Six equal posts carry the upper body of an 80 kg kiosk robot over its chassis.

- Below: a 6 mm chassis plate with a 9 mm hole on the post's axis for an M8 screw.
- Above: the deck's underside, 122 mm over the chassis plate's top face, with the same hole.
- Beside the lower hole, 14 mm from its centre, an 8 mm steel pin stands 6 mm out of the plate. It is there to keep the post from turning while the upper screw is tightened.
- Load: shared equally, the weight gives 131 N a post. Uneven sharing and a 70 N push on the screen add about 200 N to the worst one, so take 350 N.
- Room: 31 mm square. Beside two of the posts, screw heads on the chassis plate begin 15.75 mm from the post's axis.
- Dry indoor use, hidden.
- 3,000 a year, and all six in a robot must be equally long.

What matters here is equal length and a hold against turning, since 350 N is little. Standard aluminium profile, 30 x 30 mm with 8 mm slots, gives the second for nothing: the pin stands in one of its slots. A round bar would need a flat or a cross hole.

The profile comes anodised. It is sawn to 122 mm against a fixed stop, so that all posts match, and the core, which is solid, is drilled 6.8 mm and tapped M8, 20 mm deep, at both ends. No other work is needed, which suits 3,000 a year. Both ends are alike and all four slots too, so the post cannot be fitted the wrong way.

At the tapped ends about 390 mm² of metal is left. The stress is 350 / 390 = 0.9 MPa. The size therefore comes from the thread and from a broad foot on the plates, not from strength.

The part in CadQuery (millimetres):

```python
"""Deck post."""

import math
import cadquery as cq

PITCH = {3: 0.5, 4: 0.7, 5: 0.8, 6: 1, 8: 1.25, 10: 1}
TAP_DRILL = {3: 2.5, 4: 3.3, 5: 4.2, 6: 5, 8: 6.8, 10: 9}
CHASSIS_Z = 70
CHASSIS_T = 6
CHASSIS_TOP = CHASSIS_Z + CHASSIS_T
POST_THREAD = 20
SLOT_LIP = 2.1
DECK_Z = 198


def sin(degrees):
    return math.sin(math.radians(degrees))


def cos(degrees):
    return math.cos(math.radians(degrees))


def tan(degrees):
    return math.tan(math.radians(degrees))


def spun(points, angle):
    """The points, turned about z."""
    return [(x * cos(angle) - y * sin(angle), x * sin(angle) + y * cos(angle)) for x, y in points]


def tapped_hole(d, depth):
    """A blind thread, with its drilled hole three pitches deeper."""
    core, deep = TAP_DRILL[d] / 2, depth + 3 * PITCH[d]
    return (
        cq.Workplane("XZ")
        .polyline([(0, 0), (d / 2, 0), (d / 2, depth), (core, depth), (core, deep), (0, deep + core * tan(31))])
        .close()
        .revolve(360, (0, 0), (0, 1))
    )


def post_section():
    """Aluminium profile 30 x 30, slot 8."""
    slot = [(-4.1, -15), (-4.1, -15 + SLOT_LIP), (-8.25, -15 + SLOT_LIP), (-8.25, -10.2), (-4.1, -6)]
    side = [(-13.5, -15), *slot, *((-x, y) for x, y in slot[::-1]), (13.5, -15)]
    return [(round(x, 2), round(y, 2)) for k in range(4) for x, y in spun(side, 90 * k)]


length = DECK_Z - CHASSIS_TOP
thread = tapped_hole(8, POST_THREAD)

result = (
    cq.Workplane("XY")
    .polyline(post_section())
    .close()
    .extrude(length)
    .cut(thread)
    .cut(thread.mirror("XY").translate((0, 0, length)))
)
```
